Last link of a welding robot: it turns with the final reducer and carries the torch. Datum: the reducer's output face, positive toward the torch, mm.
- Reducer output: 60 diameter, six M4 on a 48 circle from 30°, 4 mm pin at radius 24, 0°. The fixed case, 92 across its flange, ends at −4.
- A fixed sleeve, 28 diameter, comes through the middle and ends at 6.5. A lip seal 28 × 35 × 4 must close the grease in, right at the output face.
- Torch side: 36 H7 pilot for a spigot 2.5 long, four M4 on a 70 circle from 45°, 4 mm dowel at radius 35, 0°.
- A 5 mm wide notch at −90° shows zero.

Load: 6 kg, 50 ahead and 50 off the axis; peak torque 25 N m. Spatter, frequent torch changes. 300 a year.

Torches get changed often, and four M4 threads in aluminium would wear out, so this is 42CrMo4, turned from both sides and blackened.

The disc is 88 mm across, which leaves 7 mm outside the torch threads, and its torch face is at 10. Toward the reducer a rim reaches back to −3 and centres on the 60 mm output, 1 mm clear of the fixed case. The seal sits in a 35 mm seat from 0 to 4. A web to 7 backs it, with a 30 mm hole round the sleeve. The torch's pilot takes the last 3 mm.

The six reducer screws sink 4.5 mm, so the torch lies flat over them. At about 3 kN each they hold 6 × 3,000 × 0.15 × 0.024 = 65 N m by friction, against a peak of 25. The 4 mm pin only sets the angle. The torch threads go right through, 13 mm long.

The part in build123d (millimetres):

```python
"""Tool flange."""

import math
from typing import NamedTuple
from build123d import *

STOCK = 3  # on machined faces of castings
LEAD_IN = 0.5
RING_LEAD = (2.5, 20)  # length and angle of the lead-in that squeezes an O-ring
PRESS = 0.01
DOWEL_PLAY = 0.03  # in the link; the pin is tight in the reducer
PITCH = {3: 0.5, 4: 0.7, 5: 0.8, 6: 1, 8: 1.25, 10: 1.5, 12: 1.75, 14: 2, 16: 2}  # ISO 261
TAP_DRILL = {3: 2.5, 4: 3.3, 5: 4.2, 6: 5, 8: 6.8, 10: 8.5, 12: 10.2}
CLEARANCE = {3: 3.4, 4: 4.5, 5: 5.5, 6: 6.6, 8: 9, 10: 11, 12: 13.5, 14: 15.5}  # ISO 273
COUNTERBORE = {3: 6.5, 4: 8, 5: 10, 6: 11, 8: 15, 10: 18, 14: 24}
WAYS = {"+X": (1, 0, 0), "-X": (-1, 0, 0), "+Y": (0, 1, 0), "-Y": (0, -1, 0), "+Z": (0, 0, 1), "-Z": (0, 0, -1)}
CUT = Mode.SUBTRACT


def across(axis, level):
    """The sketch plane across an axis at that level; its two coordinates are the other two, in the order x, y, z."""
    return {"X": Plane.YZ.offset(level), "Y": Plane.XZ.offset(-level), "Z": Plane.XY.offset(level)}[axis]


def seat(way, level, spot=(0, 0), turn=0):
    """The place of a part whose own z points that way."""
    plane = across(way[1], level)
    return Plane(plane.from_local_coords(spot), x_dir=plane.x_dir, z_dir=WAYS[way]).location * Rot(0, 0, turn)


def polar(radius, angle, centre=(0, 0)):
    return (centre[0] + radius * math.cos(math.radians(angle)), centre[1] + radius * math.sin(math.radians(angle)))


def ring(pcd, count, start=0, centre=(0, 0)):
    return [polar(pcd / 2, start + 360 * k / count, centre) for k in range(count)]


def arcs(circles, inset=0):
    """Start, middle, end and radius of each arc of the outline that runs anticlockwise round the circles."""
    circles = [(u, v, r - inset) for u, v, r in circles]
    normals = []
    for (u0, v0, r0), (u1, v1, r1) in zip(circles, circles[1:] + circles[:1]):
        normals.append(math.degrees(math.atan2(v1 - v0, u1 - u0) - math.acos((r0 - r1) / math.hypot(u1 - u0, v1 - v0))))
    runs = []
    for (u, v, r), enter, leave in zip(circles, normals[-1:] + normals, normals):
        swept = (leave - enter) % 360 if r > 0 else -((enter - leave) % 360)
        runs.append((*(polar(r, enter + swept * share, (u, v)) for share in (0, 0.5, 1)), r))
    return runs


def outline(circles, inset=0):
    runs, edges = arcs(circles, inset), []
    for (start, middle, end, _), following in zip(runs, runs[1:] + runs[:1]):
        edges += [Edge.make_three_point_arc(start, middle, end), Edge.make_line(end, following[0])]
    return Face(Wire(edges))


def slab(axis, circles, start, end, inset=0, mode=Mode.ADD):
    """The outline, extruded along an axis."""
    extrude(across(axis, start) * outline(circles, inset), amount=end - start, dir=WAYS["+" + axis], mode=mode)


def turned(points, way="+Z", spot=(0, 0), mode=Mode.ADD, arc=360):
    """A profile of (radius, level) or (radius, level, fillet), revolved about the axis through the spot."""
    with BuildSketch(Plane.XZ) as section:
        Polygon(*[p[:2] for p in points], align=None)
        for r, level, size in [p for p in points if len(p) == 3]:
            fillet(section.vertices().sort_by_distance((r, level))[0], size)
    place = seat(way, 0, spot)
    revolve((place * section.sketch).faces(), Axis(place.position, WAYS[way]), arc, mode=mode)


class Bores(NamedTuple):
    """Like holes that open toward way, from a face at that level. kind: plain, through, reamed, seat (H7, with a lead-in), ring seat (with a lead-in for an O-ring),
    tapped or tapped through. fine: the pitch of a fine thread. frame: the one in which slanted holes are given."""

    way: str
    level: float
    spots: list
    d: float
    depth: float
    kind: str = "plain"
    fine: float = 0
    frame: Location = Pos()

    def places(self, lift=0):
        return [self.frame * seat(self.way, self.level, spot) * Pos(0, 0, lift) for spot in self.spots]

    def pitch(self):
        return self.fine or PITCH.get(self.d, 0)

    def tap_drill(self):
        return self.d - self.fine if self.fine else TAP_DRILL[self.d]

    def cut(self):
        r = self.d / 2
        wall = [(r, STOCK + 1), (r, -self.depth)]
        if self.kind.endswith("seat"):
            length, angle = RING_LEAD if self.kind == "ring seat" else (LEAD_IN, 45)
            mouth = r + length * math.tan(math.radians(angle))
            wall = [(mouth, STOCK + 1), (mouth, 0), (r, -length), (r, -self.depth)]
        if self.kind == "tapped":
            core, bottom = self.tap_drill() / 2, -self.depth - 3 * self.pitch()
            wall += [(core, -self.depth), (core, bottom), (0.01, bottom - 0.6 * core)]
        with BuildPart() as tool:
            turned([(0, STOCK + 1), *wall[: -1 if self.kind == "tapped" else None], (0, wall[-1][1])])
        add([place * tool.part for place in self.places()], mode=CUT)


NOTCH = (5, 4)  # width, depth


class Notch(NamedTuple):
    """Zero notch in the rim of a face that looks toward way. At a joint's zero a gauge key fits the notches of both links"""

    way: str
    level: float
    centre: tuple
    angle: float
    inner: float
    rim: float

    def circles(self):
        return [(*polar(r, self.angle, self.centre), NOTCH[0] / 2) for r in (self.inner + NOTCH[0] / 2, self.rim + NOTCH[0])]

    def levels(self):
        out = sum(WAYS[self.way])
        return self.level + out, self.level - out * NOTCH[1]

    def cut(self):
        slab(self.way[1], self.circles(), *self.levels(), mode=CUT)


def drill(holes):
    for bores in holes.values():
        bores.cut()


class StrainWave(NamedTuple):
    """Closed strain wave reducer on its own crossed roller bearing. z = 0 is the seat of its flange; the output looks up."""

    od: float
    pcd: float
    screw: int
    screws: int
    flange: tuple  # from, to
    body: float
    case: tuple  # from, to
    output: float
    face: float
    output_pcd: float
    output_screw: int
    output_screws: int
    bore: float
    input: float
    input_end: float
    input_pcd: float
    stub: tuple = ()  # diameter and length of a seat for a gear, beyond the input's end


WAVE_DOWEL = (4, 6)  # diameter, depth in a strain wave reducer's output
WAVE6 = StrainWave(92, 83, 3, 8, (0, 12), 68, (-14, 17), 60, 21, 48, 4, 6, 30, 38, -18.5, 0, (35, 9))


def output_ring(unit):
    return ring(unit.output_pcd, unit.output_screws, 180 / unit.output_screws)


def wave_dowel(unit, way, level, depth):
    """The hole in a link for the pin that clocks it on the reducer's output."""
    return Bores(way, level, [(unit.output_pcd / 2, 0)], WAVE_DOWEL[0] + DOWEL_PLAY, depth)


J6_TUBE = 28
J6_SEAL = (J6_TUBE, 35, 4)  # in the tool flange
TOOL_FLANGE = (88, -3, 10)  # diameter, from and to, on the J6 output
TOOL_PILOT = 36  # H7, with four M4 on a 70 circle and a 4 mm dowel hole
TOOL_SPOTS = ring(70, 4, 45)
TOOL_DOWEL = [(35, 0)]
SEAL_SEAT = [(J6_SEAL[1] / 2 + LEAD_IN, 0), (J6_SEAL[1] / 2, LEAD_IN), (J6_SEAL[1] / 2, J6_SEAL[2]), (J6_TUBE / 2 + 1, J6_SEAL[2])]
TOOL_OUTSIDE = [(TOOL_FLANGE[0] / 2 - 0.5, TOOL_FLANGE[1]), (TOOL_FLANGE[0] / 2, TOOL_FLANGE[1] + 0.5), (TOOL_FLANGE[0] / 2, TOOL_FLANGE[2] - 2), (TOOL_FLANGE[0] / 2 - 2, TOOL_FLANGE[2])]
TOOL_INSIDE = [(WAVE6.output / 2 + LEAD_IN, TOOL_FLANGE[1]), (WAVE6.output / 2, TOOL_FLANGE[1] + LEAD_IN), (WAVE6.output / 2, 0), *SEAL_SEAT, (J6_TUBE / 2 + 1, 7), (TOOL_PILOT / 2, 7), (TOOL_PILOT / 2, TOOL_FLANGE[2] - LEAD_IN), (TOOL_PILOT / 2 + LEAD_IN, TOOL_FLANGE[2])]
TOOL_HOLES = dict(
    seats=Bores("+Z", TOOL_FLANGE[2], output_ring(WAVE6), COUNTERBORE[4], 4.5),
    screws=Bores("+Z", TOOL_FLANGE[2] - 4.5, output_ring(WAVE6), CLEARANCE[4], TOOL_FLANGE[2] - 4.5, "through"),
    tool=Bores("+Z", TOOL_FLANGE[2], TOOL_SPOTS, 4, TOOL_FLANGE[2] - TOOL_FLANGE[1], "tapped through"),
    dowel=Bores("+Z", TOOL_FLANGE[2], TOOL_DOWEL, 4 - PRESS, 6),
    output_dowel=wave_dowel(WAVE6, "+Z", TOOL_FLANGE[2], TOOL_FLANGE[2] + 0.5),
    zero=Notch("+Z", TOOL_FLANGE[2], (0, 0), -90, TOOL_FLANGE[0] / 2 - 5, TOOL_FLANGE[0] / 2),
)

with BuildPart() as flange:
    turned(TOOL_OUTSIDE + TOOL_INSIDE[::-1])
    drill(TOOL_HOLES)

result = flange.part
```
